Two 3 mm deck panels meet across the middle of a robot's deck, 1 mm apart, and their edges need support. On each side runs a 30 x 30 rail with 8 mm slots; the inner faces are 540 mm apart, the tops are level with the panels' underside, and a slot lies 15 mm below the top. Each panel carries up to 100 N, and in the worst case both loads stand at the joint. The support must come out upward in a minute, because the electronics cover below is lifted through the same opening. Corner brackets 40 x 40 for 8 mm slots are in stock. 50 robots a year.

I take the same slotted 30 x 30 profile as the neighbours, in 6063-T6. Its top then lies level with theirs, and the stock brackets fit its slots without any drilling.

The length is 539 mm, 0.5 mm short at each end, so that it drops in and lifts out without jamming. One bracket at each end holds it; undoing the two screws into the inner rails frees it.

With 200 N at mid-span the stress is 200 x 539 / 4 / 1,860 = 14 MPa and the sag about 0.3 mm. Each panel edge reaches over the open slot by 3.6 mm and rests on the land beside it.

The part is sawn, brushed at its ends and anodised, nothing more. The saw leaves the ends sharp, and hands meet them each time the rail is lifted out, so the edges of both ends get the 0.25 mm break that the open-ended rails have.

The part in build123d (millimetres):

```python
"""Middle rail."""

import functools
import math
from collections import namedtuple
from build123d import *

SIDES = (-1, 1)
UP, DOWN, FORE, AFT, LEFT, RIGHT = (0, 0, 1), (0, 0, -1), (-1, 0, 0), (1, 0, 0), (0, -1, 0), (0, 1, 0)
PITCH = {2: 0.4, 3: 0.5, 4: 0.7, 5: 0.8, 6: 1, 8: 1.25, 10: 1.5, 12: 1.75, 16: 2}
CLEAR = {3: 3.4, 4: 4.5, 5: 5.5, 6: 6.6, 8: 9, 10: 11}
RAIL, SLOT, SLOT_ROOM, SLOT_LIP, SLOT_FLOOR, RAIL_CORE = 30, 8.2, 16.5, 2.2, 9, 6.8  # 30 x 30 profile, slot 8
RAIL_SINK = {6: 12.5, 8: 10}
DECK_X, DECK_Y, DECK_TOP, RIM_Z, RIM_REAR = 650, 368, 865, 745, 638
EDGE_Y, INNER_Y = DECK_Y - RAIL / 2, 285
UPPER_Z = DECK_TOP - RAIL / 2
LOWER_Z = RIM_Z + RAIL / 2
BRACE_Z, BRACE_PINS = (UPPER_Z + LOWER_Z) / 2, (-575, 560)
FOOT_X, SPACER_X, TIE_X = (-578, -315, 385, 578), (-325, 432), (-350, 350)  # the electronics cover passes between the tie rails
SPACER_PILOT = 9
MAST_TOP = 1195
STOP_RAIL_X = (455, 700)
STOP_BOX_X = 645
JUNCTION_X = 605
TUBE = 25.4
CHASSIS_Y = 120
POST_X = (-340, 432)
OUTRIGGER_X = (POST_X[0] + TUBE, 500)
CAP_PITCH = 60
CUT = Mode.SUBTRACT
Bore = namedtuple("Bore", "at along d depth tap sink seat ream pitch", defaults=(0, 0, None, False, None))


@functools.cache
def drill_shape(d, depth, tap, sink, seat, pitch):
    core = (d - (pitch or PITCH[d])) / 2 if tap else d / 2
    mouth = [(sink / 2, 0), (d / 2, (sink - d) / 2)] if sink else [(seat[0] / 2, 0), (seat[0] / 2, seat[1]), (d / 2, seat[1])] if seat else [(d / 2, 0)]
    thread = [(d / 2, tap), (core, tap)] if tap else []
    wall = [(0, 0), *mouth, *thread, (core, depth), (0, depth + 0.6 * core)]
    return Solid.revolve(Face(Wire.make_polygon([(r, 0, z) for r, z in wall])), 360, Axis.Z).rotate(Axis.Z, 20)


def drill(holes):
    """Cuts the holes; threads are plain, at their major diameter."""
    if holes:
        add([drill_shape(h.d, h.depth, h.tap, h.sink, h.seat, h.pitch).moved(Plane(h.at, z_dir=h.along).location) for h in holes], mode=CUT)


def rail_section():
    """The outline with its four slots, and the corner voids."""
    half, room, floor = RAIL / 2, SLOT_ROOM / 2, RAIL / 2 - SLOT_FLOOR
    slot = [(SLOT / 2, half), (SLOT / 2, half - SLOT_LIP), (room, half - SLOT_LIP), (room, floor + 3.4), (room - 3.4, floor)]
    corner = [(half - 2 + 2 * math.cos(math.radians(a)), half - 2 + 2 * math.sin(math.radians(a))) for a in (0, 45, 90)]
    void = [(9.7, 9.7), (13.5, 9.7), (13.5, 13.5), (9.7, 13.5)]
    turns = [(1, 0), (0, 1), (-1, 0), (0, -1)]
    return ([(u * c - v * s, u * s + v * c) for c, s in turns for u, v in corner + slot + [(-u, v) for u, v in slot[::-1]]],
            [[(u * c - v * s, u * s + v * c) for u, v in void] for c, s in turns])


def cross_hole(x, along, d):
    return Bore(Vector(x, 0, 0) - Vector(along) * (RAIL / 2), along, CLEAR[d], RAIL + 1, seat=({6: 11, 8: 14}[d], RAIL_SINK[d]))


def end_taps(x0, x1):
    return [Bore((x0, 0, 0), AFT, 8, 22, tap=18), Bore((x1, 0, 0), FORE, 8, 22, tap=18)]


Cut = namedtuple("Cut", "ends holes")
OPEN_ENDED, END_BREAK = ("End rail", "Middle rail", "Bearer", "Side brace", "Camera mast", "Stop rail", "Chassis rail", "Outrigger"), 0.25  # sawn ends that lie open or are handled are brushed
LONG_YS = (-EDGE_Y, -INNER_Y, INNER_Y, EDGE_Y)
UPPER_ENDS, LOWER_ENDS, TIE_ENDS = (RAIL - DECK_X, DECK_X - RAIL), (RAIL - DECK_X, RIM_REAR - RAIL), (RAIL / 2 - INNER_Y, INNER_Y - RAIL / 2)
STOP_BOX_SCREWS, JUNCTION_SCREWS = (STOP_BOX_X - 20, STOP_BOX_X + 17), (JUNCTION_X - 35, JUNCTION_X - 12)
CAP_YS, STOP_RAIL_FEET = [s * CHASSIS_Y + e * CAP_PITCH / 2 for s in SIDES for e in SIDES], [OUTRIGGER_X[1] + s * CAP_PITCH / 2 for s in SIDES]
FOOT_ENDS = (0, UPPER_Z - LOWER_Z - RAIL)
RAILS = {
    "Upper side rail": Cut(UPPER_ENDS, end_taps(*UPPER_ENDS) + [cross_hole(x, DOWN, 6) for x in SPACER_X]),
    "Upper inner rail": Cut(UPPER_ENDS, end_taps(*UPPER_ENDS) + [cross_hole(x, LEFT, 8) for x in TIE_X] + [cross_hole(s * x, DOWN, 8) for x in FOOT_X[1:] for s in SIDES]),  # one rail for both sides
    "Lower rail": Cut(LOWER_ENDS, end_taps(*LOWER_ENDS)),
    "Front sleeper": Cut((LOWER_ENDS[0], FOOT_X[1] + RAIL / 2), end_taps(*LOWER_ENDS)[:1] + [cross_hole(x, UP, 8) for x in FOOT_X[:2]]),
    "Rear sleeper": Cut((FOOT_X[2] - RAIL / 2, LOWER_ENDS[1]), end_taps(*LOWER_ENDS)[1:] + [cross_hole(x, UP, 8) for x in FOOT_X[2:]]),
    "End rail": Cut((-DECK_Y, DECK_Y), [cross_hole(y, RIGHT, 8) for y in LONG_YS]),
    "Tie rail": Cut(TIE_ENDS, end_taps(*TIE_ENDS)),
    "Middle rail": Cut((TIE_ENDS[0] + 0.5, TIE_ENDS[1] - 0.5), []),  # it bears the panels' joint, and lifts out after two screws
    "Bearer": Cut((-DECK_Y, DECK_Y), [cross_hole(y, UP, 6) for y in LONG_YS] + [cross_hole(y, DOWN, 6) for y in CAP_YS]),
    "Side brace": Cut((BRACE_PINS[0] - RAIL / 2, BRACE_PINS[1] + RAIL / 2), [Bore((x, 0, RAIL / 2), DOWN, SPACER_PILOT, RAIL + 1) for x in SPACER_X]),
    "Deck foot": Cut(FOOT_ENDS, end_taps(*FOOT_ENDS)),
    "Camera mast": Cut((BRACE_Z - RAIL / 2, MAST_TOP), [cross_hole(z, LEFT, 6) for z in (BRACE_Z, UPPER_Z)]),
    "Stop rail": Cut(STOP_RAIL_X, [cross_hole(x, UP, 6) for x in STOP_BOX_SCREWS] + [cross_hole(x, DOWN, 6) for x in (*STOP_RAIL_FEET, *JUNCTION_SCREWS)]),
}
name = "Middle rail"

(x0, x1), (rim, voids) = RAILS[name].ends, rail_section()
with BuildPart() as part:
    with BuildSketch(Plane.YZ.offset(x0)):
        Polygon(*rim, align=None)
        for void in voids:
            Polygon(*void, align=None, mode=CUT)
        Circle(RAIL_CORE / 2, mode=CUT)
    extrude(amount=x1 - x0)
    if name in OPEN_ENDED:
        chamfer(part.faces().filter_by(Axis.X).edges(), END_BREAK)
    drill(RAILS[name].holes)

result = part.part
```
